Inside a laboratory furnace's housing, an upright screen must keep the chamber's cooling air, at about 55 °C, out of the control console in front of it; the space is 646 mm wide and 442 mm high, and the hot casing begins 27.5 mm behind the screen's front plane. The screen is lowered in from above, past tabs for the lid that reach 22 mm in from each side wall and begin 5.5 mm behind that plane. With x from the middle and heights from the housing floor, that plane meets three M3 threads in the console's rear lip at x = 0 and ±260, height 429, and the floor has M4 threads at the same x, 14 mm behind it. The console side carries cable saddles on M3 screws at x = -217, -167, -122, -52 and -22, heights 117 and 237, a gas detector at x = 30 and 90, height 345, and a thermostat at x = 17 and 43, height 405, which senses the warm side through the screen, while two cables pass in 12 mm grommets at (-225, 355) and (-180, 370); we build 20 a year.

The screen has to separate two air spaces and serve as a mounting wall, so it is one unvented sheet of 1.5 mm galvanised steel, laser-cut with a single folded foot. Zinc-coated sheet needs no painting afterwards. Thin metal also passes heat to the thermostat on the cool side.

- **Outline:** 644 mm wide, which leaves 1 mm at each side for lowering it into the housing. Its top stands 440 mm above the floor, 2 mm below the housing's top.
- **Foot:** it runs 24 mm back and takes the three floor screws. That stays short of the casing at 27.5 mm. At 586 mm wide it passes between the lid's tabs with 8 mm to spare at each side. Reliefs at both ends let the foot fold without tearing the wall.
- **Taped edges:** the 1 mm slots at the sheet's sides, and openings 3 mm high and 29 mm long under the wall beyond the foot, would leave about 10.5 cm² for warm air. Aluminium foil tape 25 mm wide, with acrylic adhesive, closes both sides up to the lip, and both lower corners. It goes on from the console once the screen is screwed down, about 1 m for each furnace, and is renewed whenever the screen has been out; silicone sealant won't do, as its vapour can poison the gas detector.
- **Top:** three 3.4 mm holes meet the lip's threads, so the tall sheet is held at both edges.
- **Equipment:** fourteen 4.2 mm holes take pressed-in M3 nuts on the hot side. Saddles, detector and thermostat can then be screwed on from the console, with no hand behind the sheet.

The part in build123d (millimetres):

```python
"""Heat shield."""

from build123d import *

UP = Vector(0, 0, 1)
CUT = Mode.SUBTRACT
CLEAR = {3: 3.4, 4: 4.5, 5: 5.5, 6: 6.6, 8: 9}
CLINCH = {3: (4.2, 6.3, 1.5), 4: (5.4, 7.9, 2)}
CLIP_REACH = 8


def grid(us, vs):
    return [(u, v) for u in us for v in vs]


def row(count, pitch):
    return [(k - (count - 1) / 2) * pitch for k in range(count)]


def shifted(spots, du, dv):
    return [(u + du, v + dv) for u, v in spots]


LENGTH = 1500
CELL = 30
STEP_X = 850
SHEET = 1.5
BUSH_D = 12
HOUSING_W = LENGTH - STEP_X
HOUSING_H = 445
SIDE_T = 2
HEARTH_T = 3
LEDGE = 24
INNER_W = HOUSING_W - 2 * SIDE_T
SHIELD_SCREWS = grid(row(3, 260), (14,))
BROW_LIP = 20
LIP_SCREWS = [(x, HOUSING_H - BROW_LIP + 7) for x, _ in SHIELD_SCREWS]  # the shield's top to the lip
SHIELD_BUSH = (-225, 355)
BLOWER_BUSH = (-180, 370)
THERMOSTAT_AT = (30, 405)
THERMOSTAT_SCREWS = grid(row(2, 26), (0,))
DETECTOR_AT = (60, 345)
DETECTOR_SCREWS = grid(row(2, 60), (0,))
CABLE_BUSHES = {"probe": (-225, 100), "screen": (-175, 75), "blower": (-130, 130), "selector": (-60, 110), "detector": (-30, 110)}
SHIELD_SADDLES = {f"{name} {k}": (x, z) for name, (x, _) in CABLE_BUSHES.items() for k, z in enumerate((240, 120), 1)}
SHIELD_NUTS = shifted(SHIELD_SADDLES.values(), CLIP_REACH, -HEARTH_T) + shifted(THERMOSTAT_SCREWS, *THERMOSTAT_AT) + shifted(DETECTOR_SCREWS, *DETECTOR_AT)


def block(x0, x1, y0, y1, z0, z1, mode=Mode.ADD):
    with Locations(((x0 + x1) / 2, (y0 + y1) / 2, (z0 + z1) / 2)):
        Box(abs(x1 - x0), abs(y1 - y0), abs(z1 - z0), mode=mode)


def rounds(d, z0, z1, spots=((0, 0),), plane=Plane.XY, mode=Mode.ADD):
    """Cylinders square to the plane, from z0 to z1."""
    with BuildSketch(plane.offset(z0)) as sketch:
        with Locations(*spots):
            Circle(d / 2)
    extrude(sketch.sketch, z1 - z0, plane.z_dir, mode=mode)


def holes(d, z0, z1, spots=((0, 0),), plane=Plane.XY):
    rounds(d, z0, z1, spots, plane, CUT)


def pads(width, height, z0, z1, radius=0, spots=((0, 0),), plane=Plane.XY, mode=Mode.ADD):
    """Rectangles with round corners; with a radius of half the shorter side, slots."""
    with BuildSketch(plane.offset(z0)) as sketch:
        with Locations(*spots):
            if 2 * radius == min(width, height):
                SlotOverall(max(width, height), 2 * radius, rotation=90 * (height > width))
            elif radius:
                RectangleRounded(width, height, radius)
            else:
                Rectangle(width, height)
    extrude(sketch.sketch, z1 - z0, plane.z_dir, mode=mode)


def pockets(width, height, z0, z1, radius=0, spots=((0, 0),), plane=Plane.XY):
    pads(width, height, z0, z1, radius, spots, plane, CUT)


def outline(points, plane):
    """A closed sketch through (u, v) or (u, v, corner radius)."""
    with BuildSketch(plane) as sketch:
        Polygon(*[point[:2] for point in points], align=None)
        for u, v, radius in (point for point in points if len(point) == 3):
            fillet(sketch.vertices().sort_by_distance((u, v, 0))[0], radius)
    return sketch.sketch


def prism(points, z0, z1, plane=Plane.XY, mode=Mode.ADD):
    extrude(outline(points, plane.offset(z0)), z1 - z0, plane.z_dir, mode=mode)


def folded(path, thickness, z0, z1, plane):
    """Sheet along the middle line path, bent at an inside radius of one thickness."""
    points = [Vector(point) for point in path]
    ways = [(b - a).normalized() for a, b in zip(points, points[1:])]
    faces = {1: [], -1: []}
    for point, before, after in zip(points, [ways[0], *ways], [*ways, ways[-1]]):
        shift = UP.cross(before + after) * (thickness / 2 / (1 + before.dot(after)))
        turn = before.cross(after).Z
        for side, face in faces.items():
            corner = point + shift * side
            radius = [thickness if turn * side > 0 else 2 * thickness] if abs(turn) > 1e-6 else []
            face.append((corner.X, corner.Y, *radius))
    prism(faces[1] + faces[-1][::-1], z0, z1, plane)


mid = SHEET / 2
with BuildPart() as shield:
    block(1 - INNER_W / 2, INNER_W / 2 - 1, 0, SHEET, 2 * SHEET, HOUSING_H - HEARTH_T - 2)  # foil tape closes its sides and lower corners
    folded([(mid, 20), (mid, mid), (LEDGE, mid)], SHEET, CELL - INNER_W / 2, INNER_W / 2 - CELL, Plane.YZ)
    pockets(SHEET, 3 * SHEET, -SHEET, 0, mid, grid(row(2, INNER_W - 2 * CELL + SHEET), (2 * SHEET,)), Plane.XZ)
    holes(CLEAR[4], 0, SHEET, SHIELD_SCREWS)
    holes(CLEAR[3], -SHEET, 0, shifted(LIP_SCREWS, 0, -HEARTH_T), Plane.XZ)
    holes(BUSH_D, -SHEET, 0, [SHIELD_BUSH, BLOWER_BUSH], Plane.XZ)
    holes(CLINCH[3][0], -SHEET, 0, SHIELD_NUTS, Plane.XZ)

result = shield.part
```
